At the end of a lifting arm's forearm a fixed shaft points down, and this part turns on it and carries the clamp. Heights are from the forearm's underside. The shaft's flange, 136 mm across, ends at −24, and its nuts and bolt ends hang to −35 on a 114 mm circle. Two taper roller bearings, 35 × 55 × 14, and above them a lip seal, 42 × 55 × 7, go on the shaft; the bearings' outer rings need shoulders at −48 and −72. A lock nut 52 mm across follows below. At −88 the part meets the clamp's post: a 136 mm flange with six M8 holes on 114 mm and a 66 mm recess, 3.5 mm deep, for centring. A stop lug, reaching 14 mm out, 50 mm high and 8 mm thick, is welded to this part between −76 and −26, in line with one of the flange's holes. It meets a screw head, 13 mm across, which hangs from the shaft's flange to −32, 44 mm from the axis. The load is 1.4 kN downward with 250 N m of tilting. Indoor use, hand-turned, 60 a year.

I turn this from S355 bar in two chuckings. At 60 a year that costs less than a casting with its pattern, and both bearing seats can be bored in line after the stop lug is welded on.

The seats are 54.97 mm for a press fit, with a 49 mm bore between the shoulders. The outer rings stand back to back, so their lines of contact spread outward and resist tilting better than the 38 mm between the bearings' centres suggests.

The neck is 68 mm outside, which leaves 6.5 mm of wall and passes inside the shaft's nuts and, by 3.5 mm, its stop screw. Under 250 N m it bends at only about 14 MPa. It stops at −26, 2 mm below the shaft's flange. The bottom flange is 136 × 12 mm with six 9 mm holes, and a 65.9 mm pilot, 3 mm long, centres the post. The lower seat stays open, so the 52 mm lock nut can be reached before the post goes on.

The model, in CadQuery:

```python
"""Wrist housing."""

import cadquery as cq

CLEAR = {4: 4.5, 5: 5.5, 6: 6.6, 8: 9, 10: 11, 12: 13.5, 16: 17.5, 20: 22}
PRESS = 0.03
LEAD_IN = 1
PLATE_T = 12
WRIST_FLANGE_D = 136
WRIST_CIRCLE = 114
WRIST_D, WRIST_BORE, WRIST_TOP, WRIST_JOINT, CUP_PILOT = 68, 49, -26, -88, (66, 3)
WRIST_BEARING = (35, 55, 14)
WRIST_HIGH = -48
WRIST_LOW = -72


def half_section(points):
    """The half section of a round piece, from corners (diameter, z) or (diameter, z, chamfer)."""
    flat = []
    for before, here, after in zip(points[-1:] + points, points, points[1:] + points[:1]):
        corner = cq.Vector(here[0] / 2, here[1])
        if len(here) == 3:
            flat += [corner + (cq.Vector(other[0] / 2, other[1]) - corner).normalized() * here[2] for other in (before, after)]
        else:
            flat.append(corner)
    return cq.Workplane("XZ").polyline(flat).close()


seat, pilot = WRIST_BEARING[1] - PRESS, WRIST_JOINT - CUP_PILOT[1]
result = (
    half_section([
        (seat, pilot, 0.5),
        (CUP_PILOT[0] - 0.1, pilot, 0.5),
        (CUP_PILOT[0] - 0.1, WRIST_JOINT),
        (WRIST_FLANGE_D, WRIST_JOINT, 0.5),
        (WRIST_FLANGE_D, WRIST_JOINT + PLATE_T, 0.5),
        (WRIST_D, WRIST_JOINT + PLATE_T),
        (WRIST_D, WRIST_TOP, LEAD_IN),
        (seat, WRIST_TOP, 0.5),
        (seat, WRIST_HIGH),
        (WRIST_BORE, WRIST_HIGH),
        (WRIST_BORE, WRIST_LOW),
        (seat, WRIST_LOW),
    ])
    .revolve(360, (0, 0, 0), (0, 1, 0))
    .copyWorkplane(cq.Workplane("XY", origin=(0, 0, WRIST_JOINT + PLATE_T)))
    .polarArray(WRIST_CIRCLE / 2, 0, 360, 6)
    .hole(CLEAR[8])
)
```
